This is the rear crank of a robot's lift. It turns with a hexagon shaft, 31.94 mm across flats, and raises a link through a knee pin. Work from the shaft's axis, with x toward the knee and a corner of the hexagon on x.

- Knee pin: pressed seat of 30 mm, 80 mm out at 0°. Its link pushes with up to 9 kN, 19.5 mm to one side of the crank's middle plane.
- Pull-rod pin: pressed seat of 30 mm, 48 mm out at 229°. Two rods, one on each face, pull with 5.1 kN each.
- Both pins' seats are 20 mm long. The shaft leaves 21 mm between shoulder and spacer.
- End stop: the crank swings from 20° to 46° above level. At 47° it must land on the front crank's rounded nose, of 10.5 mm radius, whose centre is then 100.5 mm ahead of the shaft and 10.5 mm above it.

It must not rattle on its shaft. 2,000 a year.

Everything lies in one plane, so the crank is a 20 mm plate of tempered 42CrMo4. The outline is laser-cut, the two pin seats are bored and the 32 mm hexagon is broached. The hexagon passes the torque without a key. An M6 set screw at 90° bears on a flat and takes up the play.

The hub's radius of 29 mm leaves 10.5 mm outside the hexagon's corners. The knee's eye has a radius of 26 mm, so 11 mm of wall surrounds the seat, because 9 kN at 19.5 mm tries to lever the pin out of line with 175 N·m. The pull rods balance each other across the plate, so their eye gets by with 6 mm of wall.

For the stop, an arm leaves the hub at −53° and ends 100 mm out in a nose of 10.5 mm radius. At 47° it points 6° below level and meets the other nose from beneath. Radii of 8 mm ease the inner corners.

The part in CadQuery (millimetres):

```python
"""Lower link."""

import math
import cadquery as cq

LINK = 80
HUB_R = 29
PIVOT_X = 100
SHAFT_AF = 32
PIN_SEAT = 30
KNEE_R = (24, 26)
COUPLER_ARM, COUPLER_ANGLE = (13, 48, 21), 229  # it hangs nearly square to the couplers, one on each side, so that its pin isn't tilted
PLATE_20 = 20
STOP_ARM, STOP_ANGLE = (HUB_R - 5, PIVOT_X, 10.5), 127  # the arms of the front and rear cranks meet 1 degree past the upper limit


def polar(radius, angle, about=(0, 0)):
    return about[0] + radius * math.cos(math.radians(angle)), about[1] + radius * math.sin(math.radians(angle))


def lever(near_r, length, far_r, angle=0):
    """Two eyes and the tangents between them."""
    turn = math.degrees(math.acos((near_r - far_r) / length))
    far = polar(length, angle)
    return (
        cq.Workplane("XY")
        .moveTo(*polar(near_r, angle + turn))
        .threePointArc(polar(near_r, angle + 180), polar(near_r, angle - turn))
        .lineTo(*polar(far_r, angle - turn, far))
        .threePointArc(polar(far_r, angle, far), polar(far_r, angle + turn, far))
        .close()
        .extrude(PLATE_20 / 2, both=True)
    )


def fillet_corners(body, points, radius):
    """Round the upright edges nearest to the points."""
    upright = body.edges("|Z")
    edges = [upright.edges(cq.selectors.NearestToPointSelector((*point, 0))).val() for point in points]
    return body.newObject(edges).fillet(radius)


SET_SCREW = 6

CRANK_SEATS = [(LINK, 0), (COUPLER_ARM[1], COUPLER_ANGLE)]  # radius and angle of the knee's pin and the couplers' pin

link = lever(HUB_R, LINK, KNEE_R[1]).union(lever(*STOP_ARM, STOP_ANGLE - 180))
link = fillet_corners(link, [(LINK / 2, -HUB_R)], 8)

link = link.union(lever(*COUPLER_ARM, COUPLER_ANGLE))
link = fillet_corners(link, [polar(HUB_R, COUPLER_ANGLE + turn) for turn in (38, -38)], 8)

shaft = cq.Workplane("XY").polygon(6, SHAFT_AF / math.cos(math.radians(30))).extrude(PLATE_20, both=True)
pins = (
    cq.Workplane("XY")
    .pushPoints([polar(*seat) for seat in CRANK_SEATS])
    .circle(PIN_SEAT / 2)
    .extrude(PLATE_20, both=True)
)
set_screw = cq.Workplane("XZ").circle(SET_SCREW / 2).extrude(-2 * HUB_R)

result = link.cut(shaft).cut(pins).cut(set_screw)
```
